A power thyristor turns off when 1,000 A is drawn from its gate within about 1 µs, through a loop of at most 20 nH; this part takes that current on all sides from the gate contact inside the ceramic housing to the driver board round it. Heights are from the board's underside: the part sits gas-tight between two alumina rings (80 mm outside, 72 mm bore, the lower's top at 1.4 mm), joins a copper collar (64.8 mm outside, top at 1.45 mm) that moves with a spring, lets a 62 mm washer pass, and meets the board's underside at four M3 screws, 90° apart on a 106 mm circle. The board's 84 mm window has notches 20.5° wide out to 47 mm radius for it, cathode tabs pass midway between them outside 41 mm radius, temperature swings by 80 K, and 3,000 are needed a year.

The current has to leave all round by a short path, so one flat ring carries four wide tabs. It is 0.5 mm copper, which conducts well and, soft after brazing, yields before it loads the alumina heavily. At their narrowest the tabs give 4 x 13.5 x 0.5 = 27 mm².

Each tab steps down 1.95 mm inside its notch and is flat again at 46.3 mm radius, before the board's edge at 47 mm. Its 19° width leaves about 0.6 mm on each side there. The 4 mm holes leave the M3 screws play.

The 62.4 mm bore passes the washer and still overlaps the collar by 1.2 mm for welding. Between this rim and the ceramic, sixteen spiral slots leave spokes about 1.2 mm wide, which follow the spring more easily than a closed disc. They are also the current's narrowest place, with 16 x 1.2 x 0.5 = 9.6 mm²; 1,000 A for about 1 µs warms them by less than 0.01 K.

A laser-cut blank and a simple press tool suit 3,000 a year. Holes and outline are cut last, so pressing cannot shift them.

CAD program (build123d, mm):

```python
"""Gate terminal.

z = 0 is the flat ring's underside, 1.45 above the board's underside. The Z_ heights count from the housing's
lower face, 18 below the board's underside.
"""

import math
from build123d import *

CELL_H = 26
POLE_HEAD = 2
PLAY = 0.2  # on the diameter, between pieces that centre each other
MICA_D = 62
SLOTS, SLOT_W, SLOT_RADII, SLOT_SWEEP = 16, 0.6, (32.9, 35.3), 30  # spiral spokes let the terminal follow the spring
SHEET = 0.4
GATE_T = 0.5
BRAZE = 0.05  # foil in each joint
CERAMIC_D = 80
GATE_INSULATOR_H = 3.5
BEND_R = 1
GATE_STEP_R = (44.8, 45.4)
TAB_ANGLE, BOLT_R, BOLTS = 19, 53, 8
TAB_END, TAB_CORNER_R, TAB_HOLE_D = 57, 1, 4
Z_BOARD = 18
Z_CATHODE_FLANGE = CELL_H - POLE_HEAD
Z_DIAPHRAGM = Z_CATHODE_FLANGE - BRAZE
Z_GATE_INSULATOR = Z_DIAPHRAGM - SHEET - BRAZE - GATE_INSULATOR_H
Z_GATE = Z_GATE_INSULATOR - BRAZE - GATE_T
TERMINAL_BORE = MICA_D + 2 * PLAY  # spring, backing ring and mica go in through it
GATE_RISE = Z_BOARD - GATE_T - Z_GATE
GATE_TAB = list(zip(GATE_STEP_R, (0, GATE_RISE)))


def polar(radius, angle):
    return radius * math.cos(math.radians(angle)), radius * math.sin(math.radians(angle))


SLOT_POINTS = [polar(SLOT_RADII[0], 0), polar(sum(SLOT_RADII) / 2, SLOT_SWEEP / 2), polar(SLOT_RADII[1], SLOT_SWEEP)]


def wedge(reach, angle):
    """Corners of a sector along +x, cut off square."""
    half = reach * math.tan(math.radians(angle / 2))
    return (0, 0), (reach, -half), (reach, half)


def dish(corners, radius, thickness, bend_r):
    """A round sheet whose middle lies on z = 0, pressed up or down through corners (radius, rise)."""
    with BuildPart() as part:
        with BuildSketch(Plane.XZ):
            with BuildLine():
                path = [(0, 0), *corners, (radius, corners[-1][1])]
                FilletPolyline([(r, z + thickness / 2) for r, z in path], radius=bend_r + thickness / 2)
            trace(line_width=thickness)
        revolve(axis=Axis.Z)
    return part.part


def tabbed_flange(outside, bore, step, thickness):
    """A flat ring with four tabs that step down to the board's underside."""
    with BuildPart() as part:
        add(dish(step, TAB_END + 2, thickness, BEND_R))
        with BuildSketch() as outline:
            Circle(outside / 2)
            with PolarLocations(0, BOLTS // 2):
                Polygon(*wedge(TAB_END, TAB_ANGLE), align=None)
            fillet(outline.vertices(), TAB_CORNER_R)
            Circle(bore / 2, mode=Mode.SUBTRACT)
            with PolarLocations(BOLT_R, BOLTS // 2):
                Circle(TAB_HOLE_D / 2, mode=Mode.SUBTRACT)
        extrude(amount=CELL_H, both=True, mode=Mode.INTERSECT)
    return part.part


spiral = ThreePointArc(*SLOT_POINTS)
with BuildPart() as part:
    add(tabbed_flange(CERAMIC_D, TERMINAL_BORE, GATE_TAB, GATE_T))
    with BuildSketch():
        with PolarLocations(0, SLOTS):
            SlotArc(spiral, SLOT_W)
    extrude(amount=GATE_T, mode=Mode.SUBTRACT)

result = part.part
```
